Please design the closure for the underside of our flow wrapper's infeed beam. Pushers return through the beam on a chain, and crumbs fall past them. The part keeps hands out, catches the crumbs, and is taken off from below for washing.

Zero is where the beam meets the machine's base, on the centre line, at the beam's underside.

- The beam runs from x = −2280 to 0. The base's wall begins at x = 0.
- Two flanges form its underside. Each is flat from y = 130 to 148 on either side.
- They have M5 threads at x = −2250, −1510, −770 and −30, y = ±138.
- The pushers' tips pass at least 25 mm above the flanges' undersides.

It bears only its own weight and crumbs. The room is a dry bakery, and the surface must wipe clean and not rust. Quantity: 300 a year.

The part is a flat sheet whose long edges are folded down: its top has no corners where sugar can collect, and nothing on it can reach the pushers. I use brushed 304, which doesn't rust when it is washed.

The sheet is 1 mm thick. Unfolded it measures 2,272 × 319 mm, so it weighs 2.272 × 0.319 × 7.9 = 5.7 kg, which one person can hold up while the screws go in. In 2 mm it would weigh over 10 kg.

Without folds, though, the sheet is too limp. Between screws 740 mm apart it sags about 4 mm under its own weight, so gaps open along the flanges, where crumbs get out and a hand can pull the edge down. So both long edges are folded down by 15 mm. That adds about 0.5 kg, and raises the section's second moment of area from 24 to 1,900 mm⁴. Even with its ends free to tilt, a span then sags only 5 × 0.025 × 740⁴ / (384 × 200,000 × 1,900) = 0.26 mm. A hand that pulls one edge down with 100 N, midway between screws, bends the fold and the 30 mm of sheet beside it (770 mm⁴) by 100 × 740³ / (48 × 200,000 × 770) = 5.5 mm, too little for a finger to pass the flange.

The folds' outsides lie at y = ±146. The sheet overlaps each flange by 16 mm, the last 2 of them its own bend, and stops 2 mm short of the flange's bend. In length it stops 4 mm before the base's wall and 4 mm before the beam's free end.

Eight 5.5 mm holes match the flanges' M5 threads. The screws need a tool, as a guard over moving pushers should. The folds' lower corners are rounded to 3 mm and their edges deburred, for the hands that carry it. Laser cutting makes the sheet and a press brake its two folds, with no special tooling for 300 a year.

CAD program (build123d, mm):

```python
"""Crumb tray. Shuts the beam under the returning pushers, and comes off for cleaning.

Here z counts from the floor: the beam's underside, which is the brief's zero, lies at z = 660.
"""

import math
from build123d import *

BASE_TOP = 660
INFEED_START = -2280
CLEAR = {3: 3.4, 4: 4.5, 5: 5.5, 6: 6.6, 8: 9, 10: 11}  # ISO 273 medium
CUT = Mode.SUBTRACT
RIGHT = (1, 0, 0)
REAR = (0, 1, 0)
UP = (0, 0, 1)
ALONG = {"X": RIGHT, "Y": REAR, "Z": UP}
CENTRE = [(0, 0)]


def point(axis, at, place):
    u, v = place
    return {"X": (at, u, v), "Y": (u, at, v), "Z": (u, v, at)}[axis]


def across(axis, at):
    return {"X": Plane.YZ.offset(at), "Y": Plane.XZ.offset(-at), "Z": Plane.XY.offset(at)}[axis]


def grid(us, vs):
    return [(u, v) for u in us for v in vs]


def oblong(u0, u1, v0, v1, radius=0):
    return [(u0, v0, radius), (u1, v0, radius), (u1, v1, radius), (u0, v1, radius)]


def outline(corners):
    """A sketch through corners (u, v) or (u, v, radius)."""
    spots, stops = [Vector(c[0], c[1]) for c in corners], []
    for k, (here, corner) in enumerate(zip(spots, corners)):
        radius = corner[2] if len(corner) > 2 else 0
        back, on_ = (spots[k - 1] - here).normalized(), (spots[(k + 1) % len(spots)] - here).normalized()
        half = math.radians(back.get_angle(on_)) / 2
        stops.append((here + back * radius / math.tan(half), here + (back + on_).normalized() * (radius / math.sin(half) - radius), here + on_ * radius / math.tan(half)) if radius else (here,))
    with BuildSketch(mode=Mode.PRIVATE) as sketch:
        with BuildLine():
            for before, stop in zip(stops[-1:] + stops, stops):
                if (stop[0] - before[-1]).length > 1e-6:
                    Line(before[-1], stop[0])
                if len(stop) > 1:
                    ThreePointArc(*stop)
        make_face()
    return sketch.sketch


def prism(axis, start, end, corners, mode=Mode.ADD):
    """Extrudes an outline, or a sketch, along an axis."""
    start, end = sorted((start, end))
    extrude(across(axis, start) * (outline(corners) if isinstance(corners, list) else corners), end - start, ALONG[axis], mode=mode)


def sheet_section(thickness, line, radius=None):
    """The corners of bent sheet. line is one face, and the metal lies to its left; a third number is a bend's own inside radius."""
    spots = [Vector(c[0], c[1]) for c in line]
    lefts = [(b - a).normalized().rotate(Axis.Z, 90) for a, b in zip(spots, spots[1:])]
    face, other = [], []
    for corner, here, before, after in zip(line, spots, lefts[:1] + lefts, lefts + lefts[-1:]):
        inside, turn = corner[2] if len(corner) > 2 else radius or thickness, before.cross(after).Z
        there = here + (before + after) * thickness / (1 + before.dot(after))
        radii = (0, 0) if abs(turn) < 1e-9 else (inside + thickness, inside) if turn > 0 else (inside, inside + thickness)
        face.append((here.X, here.Y, radii[0]))
        other.append((there.X, there.Y, radii[1]))
    return face + other[::-1]


def folded(axis, start, end, thickness, line, radius=None):
    """Sheet with its bends along an axis."""
    prism(axis, start, end, sheet_section(thickness, line, radius))


def boss(axis, start, end, diameter, places=CENTRE, mode=Mode.ADD):
    with Locations(*[on(point(axis, (start + end) / 2, p), ALONG[axis]) for p in places]):
        Cylinder(diameter / 2, abs(end - start), mode=mode)


def drill(axis, start, end, diameter, places=CENTRE):
    boss(axis, start, end, diameter, places, CUT)


def on(at, z=UP, x=None):
    """The place of a piece whose own z, and x, point these ways."""
    return Location(Plane(at, x or (RIGHT if abs(Vector(z).Z) > 0.99 else UP if abs(Vector(z).Z) < 1e-9 else REAR), z))


TRAY_SHEET = 1
TRAY_FOLD = 15  # keeps the long edges straight between the screws
TRAY_SCREWS = grid([-2250 + 740 * k for k in range(4)], (-138, 138))

with BuildPart() as part:
    folded("X", INFEED_START + 4, -4, TRAY_SHEET, [(146, BASE_TOP - TRAY_FOLD), (146, BASE_TOP), (-146, BASE_TOP), (-146, BASE_TOP - TRAY_FOLD)])
    prism("Y", -150, 150, oblong(INFEED_START + 4, -4, BASE_TOP - TRAY_FOLD, BASE_TOP + 10, 3), Mode.INTERSECT)  # rounds the folds' lower corners
    drill("Z", BASE_TOP - TRAY_SHEET, BASE_TOP, CLEAR[5], TRAY_SCREWS)

result = part.part
```
